Keep rain out of the valve box of a glass lifter: design the seal between the box and its flat steel lid.

The box is 250 × 165 mm outside, with walls of 1.5 mm sheet. From its centre, four tabs fold inwards from the long walls at X ±98 mm. They are 26 mm wide, reach 20 mm in from the outside, and lie level with the rim. M4 screws go through the lid into them at X ±98, Y ±71 mm. The lid is screwed down until it is 2 mm above the rim; no stop holds it there.

The seal is glued to the lid and must survive being opened for service. The box stands outdoors, at 0 to 40 °C, and has a breather, so there is no pressure across the seal. Rims of welded boxes are never quite flat. 200 a year.

A soft closed-cell foam suits a rim that isn't flat and a lid held at only four points. It starts at 3 mm and is squeezed to 2, a third of its thickness, so it still touches where the rim dips a little. Only the fitter sets that gap: screws turned fully tight would crush the foam at the tabs, and it might not recover for the next closing. So each screw gets about one and a half turns once its head presses the lid on the foam (1 mm at a pitch of 0.7 mm), a 2 mm gauge held from outside against the foam's edge, which fills the gap, shows whether it is right, and medium threadlocker keeps the screws there.

The frame has the box's outline, 250 × 165 mm. Along the short walls it is 8 mm wide, which covers the 1.5 mm edge with plenty to spare for placing and glueing. Along the long walls it is 20 mm wide, so that it covers the tabs completely and seals round the screws too. Four 4.5 mm holes let the screws through.

The window's corners have a 5 mm radius, which keeps the foam from tearing there when it is handled.

It is cut from sheet in one stroke on a steel-rule die, which costs little and needs no mould.

The part in CadQuery (millimetres):

```python
"""Valve gasket."""

import cadquery as cq

CLEAR = {3: 3.4, 4: 4.5, 5: 5.5, 6: 6.6, 8: 9}  # clearance holes, ISO 273
REAR_BOX = (250, 165, 120)
END_TABS = (-98, 98)
LID_R = 1.5
TAB_REACH = 20
TAB_HOLE = 11.5
GASKET = 3
GASKET_WIDTH = 8
FOAM_R = 5


def lid_screws(size, tabs):
    return [(x, side * (size[1] / 2 - TAB_HOLE)) for side in (-1, 1) for x in tabs]


def gasket_window(size):
    return size[0] - 2 * GASKET_WIDTH, size[1] - 2 * TAB_REACH


size = REAR_BOX
tabs = END_TABS

window = (
    cq.Workplane("XY")
    .rect(*gasket_window(size))
    .extrude(GASKET)
    .edges("|Z")
    .fillet(FOAM_R)
)

foam = (
    cq.Workplane("XY")
    .rect(size[0], size[1])
    .extrude(GASKET)
    .edges("|Z")
    .fillet(LID_R)
    .cut(window)
    .faces(">Z")
    .workplane(origin=(0, 0, 0))
    .pushPoints(lid_screws(size, tabs))
    .hole(CLEAR[4])
)

result = foam
```
